This is the standing body of a single-lever kitchen mixer tap; every other piece mounts on it.

- Bought 35 mm cartridge, lying level and facing front. Its flat seat has three 7 mm ports on an 8.75 mm radius, outlet lowest, and two pegs 4 mm across and 3 mm long, 11.2 mm to each side and 6.5 mm below centre.
- An M38 x 1 nut bears on the cartridge 24 mm from the seat. A cover ring uses the same thread.
- A 50 mm handle drum tilts 25 degrees past the branch's end, about a pivot 30 mm from the seat.
- Spout spigot from above, 26 mm long: 22 mm seal bore, 24 mm for the top 8 mm, washer 32.5 x 1 mm, M5 locking screw 5 mm below the washer's top.
- Two M10 x 1 hoses with 11 mm seal bores and an M8 stud, through a 35 mm worktop hole.
- Drinking water, 16 bar; clamp force 2 kN.
- 30,000 a year.

The body needs a water chamber between cartridge and spout that drills could reach only through holes plugged afterwards, so it is gravity die cast in brass CC754S round a sand core, then machined. Drinking water calls for CC770S before sale.

The column is 52 mm across and 97 mm high: cartridge branch at 48 mm, chamber above and behind it, spout socket on top. The chamber's roof rises 1 mm to the socket, so no air stays in it.

The supply drillings must pass behind the cartridge, yet their hoses must stand in the 35 mm hole. They therefore lean back 8 degrees. The least metal between a supply drilling and the outlet drilling is 9 − 3 − 3.5 = 2.5 mm.

The branch is 48 mm across and eased at its end, so that the drum's rim tilts past it. The 24 mm mouth lets the O-rings pass the screw hole unharmed. Two cored pockets lighten the foot and leave a 13 mm rib for the stud. A groove under the foot holds a 44 x 2 mm O-ring against splashes.

The model, in FreeCAD:

```python
"""Body. Its origin is the middle of the foot's underside, z up. The branch points to -y;
places along it count from the upright axis, and the cartridge's seat lies 3 mm behind that."""

from math import acos, asin, atan2, cos, degrees, radians, sin, tan
import FreeCAD as App
import Part
from FreeCAD import Vector

BODY_D, BODY_H, BODY_EDGE, FOOT_EDGE = 52, 97, 1, 0.5
BRANCH_Z, BRANCH_L, BLEND = 48, 33, 4
BRANCH_D = 48  # a little slimmer, so that the tilting drum's rim clears it as cast
WALL, CORE_R = 3.5, 2.5  # the wall round the cored chamber, and the radius of its corners
FOOT_D, FOOT_DEPTH = 41, 11  # hollow under the body
POCKET_D, POCKET_Y, POCKET_H, STUD_RIB, POCKET_DRAFT = 39, -0.5, 32, 13, 2  # cored pockets up to the cartridge's barrel, beside the stud's rib
BASE_SEAL_D, BASE_SEAL_W, BASE_SEAL_DEPTH = 44.2, 2.5, 1.6  # groove whose inner wall keeps the O-ring 44 x 2 stretched
SOCKET_D, SOCKET_CORED, SOCKET_Z = 22, 19.6, 71.2  # the spout's socket, down to the chamber's roof
MOUTH_D, MOUTH_Z, MOUTH_LEAD, SOCKET_LEAD = 24, 88.8, 0.5, 1.7  # wider above, so that the O-rings pass the screw hole unharmed
CHAMBER_Z, CHAMBER_FRONT, ROOF_FALL = 60, -8, 1  # mixed-water chamber; its roof rises to the spigot's mouth and holds no air
BARREL_WALL = 3  # round the cartridge
WELL_D, WELL_Y, WELL_Z = 8, 18.2, 35  # the chamber's well, down to the cartridge's outlet
KEEPER_Z = 92.2  # the spout's grub screw
CART_D = 35
PORT_D, PORT_CIRCLE = 7, 8.75
PEG_D, PEG_L, PEG_X, PEG_Y = 4, 3, 11.2, 6.5
SEAT = -3
BORE_D, PEG_HOLE_D, PEG_HOLE_DEPTH = CART_D + 0.3, PEG_D + 0.2, PEG_L + 0.2
INLET_X, INLET_UP = PORT_CIRCLE * cos(radians(30)), PORT_CIRCLE / 2
INLET_DEPTH, OUTLET_DEPTH = 10, 14
NUT_THREAD = 38
RELIEF_D, RELIEF_W, RELIEF_AT, THREAD_LEAD = 38.4, 2, 18, 0.7
EASE, EASE_L = 0.4, 1.6  # the branch's end is eased, so that the drum's rim tilts past it
HOSE_X, HOSE_Y, HOSE_Z, HOSE_LEAN = 9, 8, 12.2, 8
SPOT_D, GLAND_D, GLAND_DEPTH, GLAND_LEAD = 15, 11, 4.5, 0.4
HOSE_THREAD, HOSE_PITCH, HOSE_TAP_DEPTH, HOSE_DRILL_DEPTH = 10, 1, 16.5, 18.5
RISER_D, RISER_DEPTH = 6, 43
STUD_D = 8
STUD_Y = -12.5
STUD_TAP_DEPTH, STUD_DRILL_D, STUD_DRILL_DEPTH = 12, 6.8, 14
GRUB_D = 5
WASHER_D, WASHER_T, WASHER_SUNK = 32.5, 1, 0.8
WASHER_SEAT_D = WASHER_D + 0.3

X, Y, Z = Vector(1, 0, 0), Vector(0, 1, 0), Vector(0, 0, 1)


def turned(*points):
    """A solid of revolution about the z axis, from (radius, z) points."""
    outline = [Vector(r, 0, z) for r, z in points]
    return Part.Face(Part.makePolygon(outline + outline[:1])).revolve(Vector(), Z, 360)


def drilled(d, depth):
    """A blind hole from the origin upward, with the point of a 140 degree drill."""
    return turned((0, 0), (d / 2, 0), (d / 2, depth), (0, depth + d / 2 * tan(radians(20))))


def arc(x, y, r, start, end):
    """An arc in the XY plane, from its centre, radius and angles in degrees."""
    angles = [radians(a) for a in (start, (start + end) / 2, end)]
    return Part.Arc(*[Vector(x + r * cos(a), y + r * sin(a), 0) for a in angles])


def lies_on(edge, shell):
    """Whether the middle of the edge lies on the shell."""
    middle = edge.valueAt((edge.FirstParameter + edge.LastParameter) / 2)
    return Part.Vertex(middle).distToShape(shell)[0] < 0.005


def make_body_outside():
    # The seams are turned away from the blend
    column = Part.makeCylinder(BODY_D / 2, BODY_H).rotated(Vector(), Z, 90)
    branch = Part.makeCylinder(BRANCH_D / 2, BRANCH_L, Vector(0, 0, BRANCH_Z), -Y)
    branch = branch.rotated(Vector(0, 0, BRANCH_Z), Y, -90)
    outside = column.fuse(branch)
    return outside.makeFillet(BLEND, [e for e in outside.Edges if isinstance(e.Curve, Part.BSplineCurve)])


def make_barrel():
    """The wall that the cores leave round the cartridge."""
    barrel = Part.makeCylinder(BORE_D / 2 + BARREL_WALL, BODY_D, Vector(0, WALL - SEAT, BRANCH_Z), -Y)
    return barrel.makeFillet(WALL, [max(barrel.Edges, key=lambda e: e.CenterOfMass.y)])


def make_chamber():
    """The cored room that leads mixed water from the cartridge to the spout."""
    outer = BODY_D / 2 - WALL
    roof_turn = 90 - degrees(atan2(ROOF_FALL, outer - SOCKET_D / 2))
    roof_corner = SOCKET_Z - ROOF_FALL - CORE_R * tan(radians(roof_turn / 2))
    low = arc(outer - CORE_R, CHAMBER_Z + CORE_R, CORE_R, -90, 0)
    high = arc(outer - CORE_R, roof_corner, CORE_R, 0, roof_turn)
    inside = Part.makePolygon([
        high.EndPoint,
        Vector(SOCKET_D / 2, SOCKET_Z, 0),
        Vector(0, SOCKET_Z, 0),
        Vector(0, CHAMBER_Z, 0),
        low.StartPoint,
    ])
    section = Part.Face(Part.Wire([
        low.toShape(),
        Part.makeLine(low.EndPoint, high.StartPoint),
        high.toShape(),
        *inside.Edges,
    ]))
    front = Part.makeBox(
        2 * BODY_D, BODY_D, 2 * BODY_D,
        Vector(-BODY_D, CHAMBER_FRONT - BODY_D, CHAMBER_Z - BODY_D),
    )
    spigot = Part.makeCylinder(SOCKET_CORED / 2, BODY_H - CHAMBER_Z, Vector(0, 0, CHAMBER_Z + WALL))

    # The section stands upright towards -y, so that the seam goes with the front
    section = section.rotated(Vector(), X, 90).rotated(Vector(), Z, -90)
    room = section.revolve(Vector(), Z, 360).cut(front)
    front_face = min(room.Faces, key=lambda f: f.CenterOfMass.y)
    room = room.makeFillet(CORE_R - 1, front_face.Edges).fuse(spigot)

    # Round the edges where the barrel breaks into the room
    barrel = make_barrel()
    room_shell, barrel_shell = room.Shells[0], barrel.Shells[0]
    chamber = room.cut(barrel)
    chamber = chamber.makeFillet(
        CORE_R - 1,
        [e for e in chamber.Edges if lies_on(e, room_shell) and lies_on(e, barrel_shell)],
    )

    well = Part.makeCylinder(WELL_D / 2, CHAMBER_Z + WALL - WELL_Z, Vector(0, WELL_Y, WELL_Z))
    well = well.makeFillet(CORE_R, [min(well.Edges, key=lambda e: e.CenterOfMass.z)])
    return chamber.fuse(well)


def make_pocket_outline(z):
    """The outline of a foot pocket at a height, narrowed by the draft."""
    corner_r = CORE_R + 1
    x, y = STUD_RIB / 2 + corner_r, POCKET_Y - corner_r
    reach = POCKET_D / 2 - corner_r  # from the upright axis to the centres of the outer corners
    front, side = -degrees(acos(x / reach)), degrees(asin(y / reach))
    drawn_in = z * tan(radians(POCKET_DRAFT))
    r = corner_r - drawn_in

    inner = arc(x, y, r, 90, 180)
    front_corner = arc(x, reach * sin(radians(front)), r, -180, front)
    rim = arc(0, 0, POCKET_D / 2 - drawn_in, front, side)
    side_corner = arc(reach * cos(radians(side)), y, r, side, 90)
    outline = Part.Wire([
        inner.toShape(),
        Part.makeLine(inner.EndPoint, front_corner.StartPoint),
        front_corner.toShape(),
        rim.toShape(),
        side_corner.toShape(),
        Part.makeLine(side_corner.EndPoint, inner.StartPoint),
    ])
    return outline.translated(Vector(0, 0, z))


def make_foot_pockets():
    pocket = Part.makeLoft([make_pocket_outline(0), make_pocket_outline(POCKET_H)], True, True)
    pocket = pocket.cut(make_barrel())
    pocket = pocket.makeFillet(CORE_R - 1, [e for e in pocket.Edges if e.CenterOfMass.z > POCKET_H - 8])
    return pocket.fuse(pocket.mirror(Vector(), X))


body = make_body_outside()
body = body.makeFillet(BODY_EDGE, [max(body.Edges, key=lambda e: e.CenterOfMass.z)])
body = body.makeChamfer(FOOT_EDGE, [min(body.Edges, key=lambda e: e.CenterOfMass.z)])
ease = Part.Face(Part.makePolygon([
    Vector(BRANCH_D / 2, EASE_L - BRANCH_L, BRANCH_Z),
    Vector(BRANCH_D / 2 - EASE, -BRANCH_L, BRANCH_Z),
    Vector(BRANCH_D / 2 + 1, -BRANCH_L, BRANCH_Z),
    Vector(BRANCH_D / 2 + 1, EASE_L - BRANCH_L, BRANCH_Z),
    Vector(BRANCH_D / 2, EASE_L - BRANCH_L, BRANCH_Z),
])).revolve(Vector(0, 0, BRANCH_Z), Y, 360)
body = body.cut(ease).cut(make_chamber()).cut(make_foot_pockets())

# Spout socket, washer seat and the grub screw's thread
washer_z = BODY_H - WASHER_SUNK
socket = turned(
    (0, SOCKET_Z - 1),
    (SOCKET_D / 2, SOCKET_Z - 1),
    (SOCKET_D / 2, MOUTH_Z - SOCKET_LEAD),
    (MOUTH_D / 2, MOUTH_Z),
    (MOUTH_D / 2, washer_z - MOUTH_LEAD),
    (MOUTH_D / 2 + MOUTH_LEAD, washer_z),
    (WASHER_SEAT_D / 2, washer_z),
    (WASHER_SEAT_D / 2, washer_z + WASHER_T),
    (0, washer_z + WASHER_T),
)
keeper = Part.makeCylinder(GRUB_D / 2, BODY_D, Vector(0, 0, KEEPER_Z), Y)
body = body.cut(socket).cut(keeper)

# Cartridge bore, clamp thread, ports and peg holes
bore = turned(
    (0, SEAT),
    (BORE_D / 2, SEAT),
    (BORE_D / 2, RELIEF_AT),
    (RELIEF_D / 2, RELIEF_AT),
    (RELIEF_D / 2, RELIEF_AT + RELIEF_W),
    (NUT_THREAD / 2, RELIEF_AT + RELIEF_W),
    (NUT_THREAD / 2, BODY_D),
    (0, BODY_D),
)
thread_lead = turned(
    (0, BRANCH_L - THREAD_LEAD),
    (RELIEF_D / 2 - THREAD_LEAD, BRANCH_L - THREAD_LEAD),
    (RELIEF_D / 2, BRANCH_L),
    (0, BRANCH_L),
)
for tool in (bore, thread_lead):
    body = body.cut(tool.rotated(Vector(), X, 90).translated(Vector(0, 0, BRANCH_Z)))
for x, up, depth in ((INLET_X, INLET_UP, INLET_DEPTH), (-INLET_X, INLET_UP, INLET_DEPTH), (0, -PORT_CIRCLE, OUTLET_DEPTH)):
    port = drilled(PORT_D, depth).rotated(Vector(), X, -90)
    if x < 0:
        port = port.rotated(Vector(), Y, 180)  # the seam faces the riser on this side too
    body = body.cut(port.translated(Vector(x, -SEAT, BRANCH_Z + up)))
for x in (PEG_X, -PEG_X):
    body = body.cut(Part.makeCylinder(PEG_HOLE_D / 2, PEG_HOLE_DEPTH, Vector(x, -SEAT, BRANCH_Z - PEG_Y), Y))

# Underside: hollow, seal groove, hose ports with their risers, stud
foot = Part.makeCylinder(FOOT_D / 2, FOOT_DEPTH)
seal_groove = Part.makeCylinder(BASE_SEAL_D / 2 + BASE_SEAL_W, BASE_SEAL_DEPTH).cut(
    Part.makeCylinder(BASE_SEAL_D / 2, BASE_SEAL_DEPTH)
)
body = body.cut(foot).cut(seal_groove)
hose_drill_d = HOSE_THREAD - HOSE_PITCH
hose_port = turned(
    (0, -FOOT_DEPTH),
    (SPOT_D / 2, -FOOT_DEPTH),
    (SPOT_D / 2, 0),
    (GLAND_D / 2 + GLAND_LEAD, 0),
    (GLAND_D / 2, GLAND_LEAD / tan(radians(30))),
    (GLAND_D / 2, GLAND_DEPTH),
    (HOSE_THREAD / 2, GLAND_DEPTH),
    (HOSE_THREAD / 2, HOSE_TAP_DEPTH),
    (hose_drill_d / 2, HOSE_TAP_DEPTH),
    (hose_drill_d / 2, HOSE_DRILL_DEPTH),
    (RISER_D / 2, HOSE_DRILL_DEPTH + (hose_drill_d - RISER_D) / 2 * tan(radians(20))),
    (RISER_D / 2, RISER_DEPTH),
    (0, RISER_DEPTH + RISER_D / 2 * tan(radians(20))),
).rotated(Vector(), X, -HOSE_LEAN)
for side in (1, -1):
    body = body.cut(hose_port.translated(Vector(side * HOSE_X, HOSE_Y, HOSE_Z)))
stud = Part.makeCylinder(STUD_D / 2, STUD_TAP_DEPTH, Vector(0, STUD_Y, FOOT_DEPTH))
body = body.cut(stud).cut(drilled(STUD_DRILL_D, STUD_DRILL_DEPTH).translated(Vector(0, STUD_Y, FOOT_DEPTH)))

result = body
Part.show(result)
```
